The switch cabinet rides on the end of the bridge, carried by two of these. They stand side by side, 600 mm apart.

Measure heights from the lower edge of the end carriage's side plate, which is 20 mm steel and 190 mm high. The cabinet's back stands 90 mm out from that plate. It is 2.5 mm sheet and has 9 mm holes at heights 73 and 513 mm, one above the other on each post's centreline. You may use heights from 0 to 590 mm, and up to 70 mm of width, since an axle keeper sits close by.

Cabinet, pendant and arm weigh about 100 kg together, shared by the two. Reckon with all of it at the cabinet's middle, some 210 mm out from the plate. The bridge starts and stops gently. Splashes reach everything here. 60 a year.

The gap of 90 mm suggests a rectangular tube that fills it by itself: 90 x 60 mm, S235, sawn to length. One narrow face is welded to the side plate and the other takes the cabinet, so no brackets are needed.

The tube starts 13 mm up and is 540 mm long. That gives 177 mm against the side plate for welding, and it ends 40 mm above the upper hole.

Strength isn't the issue. Half of 100 kg at 210 mm makes about 100 N m, only some 2.5 MPa in this section. The 8 mm wall is there for the threads: the cabinet's M8 bolts screw straight into it, one diameter deep, because nobody can hold a nut inside. The corners are rounded at 16 mm, which leaves a flat 28 mm wide for the cabinet's back. Holes are tapped after welding, and paint covers the outside. The inside stays bare, and through an open top splashes would run in and reach the bolts' threads. So a 3 mm plate of 84 x 54 mm, its corners rounded at 13 mm, is welded all round onto the upper end before painting; the lower end stays open as a drain. The plate stands 3 mm inside the tube's outline, which leaves a step for the weld, clear of the cabinet's back. With it the post ends at a height of 556 mm.

The part in build123d (millimetres):

```python
"""Cabinet post, about the middle of its lower end, which is 13 above the side plate's lower edge; the cabinet is on its +x side.

The heights among the constants are from the floor, where the side plate's lower edge is at 1347.
"""

from build123d import *

TRACK_X = 1750
END_W = 240
CABINET_X = 1960
CABINET_POST_Z = 1360
CABINET_POST_L = 540
CABINET_BOLT_ZS = (1420, 1860)
RIGHT = Plane.YZ.location
HANGING = (Align.CENTER, Align.CENTER, Align.MAX)


def bores(diameter, depth, places):
    """Flat-ended holes in the open part, each along -z of its place."""
    with Locations(*places):
        Cylinder(diameter / 2, depth, align=HANGING, mode=Mode.SUBTRACT)


POST_SECTION = (CABINET_X - TRACK_X - END_W / 2, 60, 8, 16)
POST_CAP_T, POST_CAP_STEP = 3, 3  # the cap keeps splashes out; its weld lies in the step round it

width, depth, wall, corner = POST_SECTION
with BuildPart() as post:
    with BuildSketch():
        RectangleRounded(width, depth, corner)
        RectangleRounded(width - 2 * wall, depth - 2 * wall, corner - wall, mode=Mode.SUBTRACT)
    extrude(amount=CABINET_POST_L)
    with BuildSketch(Plane.XY.offset(CABINET_POST_L)):
        RectangleRounded(width - 2 * POST_CAP_STEP, depth - 2 * POST_CAP_STEP, corner - POST_CAP_STEP)
    extrude(amount=POST_CAP_T)
    bores(8, wall, [Pos(width / 2, 0, z - CABINET_POST_Z) * RIGHT for z in CABINET_BOLT_ZS])

result = post.part
```
